- Holds one end of the channel that lies between a switch case and its bus duct.
- Datum: the case's end face, its back plane and its centre line.
- Case: 1.5 mm sheet. The bracket stays on the end face for good, forward of the back plane.
- Channel: its inner face is 22.5 mm behind the back plane, 193 mm wide between flanges, and runs 18 mm past the end face. Two M6 screws from the duct side, 11 mm past the end face, 44 mm above and below centre.
- Hook brackets stand on the same end face from 101 mm above and below centre.
- Load: two hooks, 14 mm past the end face, clamp the duct against the channel. Each M8 nut at 5 N·m pulls about 3,100 N, so 6,200 N presses the channel toward the case.
- Indoors, 40 °C.
- Two per product, 800 a year.

The clamping force decides this part. It lands 14 mm out from the case and has to come back into the end wall, which bends the leg: 6,200 N x 12.5 mm on a section 180 x 3 mm is 287 MPa, and direct pressure adds 11. S355 holds that at 3 mm. Ordinary DC01 sheet would yield.

So it is an angle, laser-cut and folded once from 3 mm S355, then welded on and powder coated with the case. The flange is 18 mm wide, level with the channel's end. The leg runs 26 mm forward of the back plane, enough flat lap for the weld.

At 180 mm long it uses most of the channel's width, since length is what lowers the stress, and stays 6.5 mm clear of the channel's flanges.

Three millimetres is too thin for an M6 thread, so the flange has two 8 mm holes for weld nuts. They sit on the case side, out of the channel's way. The holes start only 1 mm from the end of the bend, where 6 mm is usual, and the fold would pull them oval if they were lasered with the outline. So they are drilled after folding.

The model, in build123d:

```python
"""End bracket. Its flange carries the channel."""

from build123d import *

T = 1.5
BRACKET_T = 3
NUT_HOLE = {6: 8, 8: 10.5}
CHANNEL_OVER, CHANNEL_HALF, CHANNEL_Y = 18, 98, -24
CHANNEL_SCREW_OUT, CHANNEL_SCREW_Z = 11, 44


def folded(plane, points, lo, hi, t=T, r=None):
    """Bent sheet from lo to hi along the plane's normal. The points follow one face; the metal lies to their left."""
    near = [Vector(p) for p in points]
    left = [Vector(a.Y - b.Y, b.X - a.X).normalized() for a, b in zip(near, near[1:])]
    far = [p + (m + n) * t / (1 + m.dot(n)) for p, m, n in zip(near, left[:1] + left, left + left[-1:])]
    with BuildPart() as strip:
        with BuildSketch(plane.offset(lo)) as section:
            Polygon(*near, *far[::-1], align=None)
            for a, b, m, n in zip(near[1:], far[1:], left, left[1:]):
                inside, outside = (b, a) if m.cross(n).Z > 0 else (a, b)
                fillet(section.vertices().sort_by_distance(inside)[0], r or t)
                fillet(section.vertices().sort_by_distance(outside)[0], (r or t) + t)
        extrude(amount=hi - lo, dir=plane.z_dir)
    return strip.part


def holes(d, points, plane=Plane.XY, reach=600):
    """Holes square to the plane, as far as reach to both sides of it."""
    with Locations(plane), Locations(*points):
        Cylinder(d / 2, 2 * reach, mode=Mode.SUBTRACT)


rear = CHANNEL_Y + T
with BuildPart() as piece:
    add(folded(Plane.XY, [(-CHANNEL_OVER, rear), (0, rear), (0, 26)], 8 - CHANNEL_HALF, CHANNEL_HALF - 8, BRACKET_T))
    holes(NUT_HOLE[6], [(-CHANNEL_SCREW_OUT, z) for z in (-CHANNEL_SCREW_Z, CHANNEL_SCREW_Z)], Plane.XZ)

result = piece.part
```
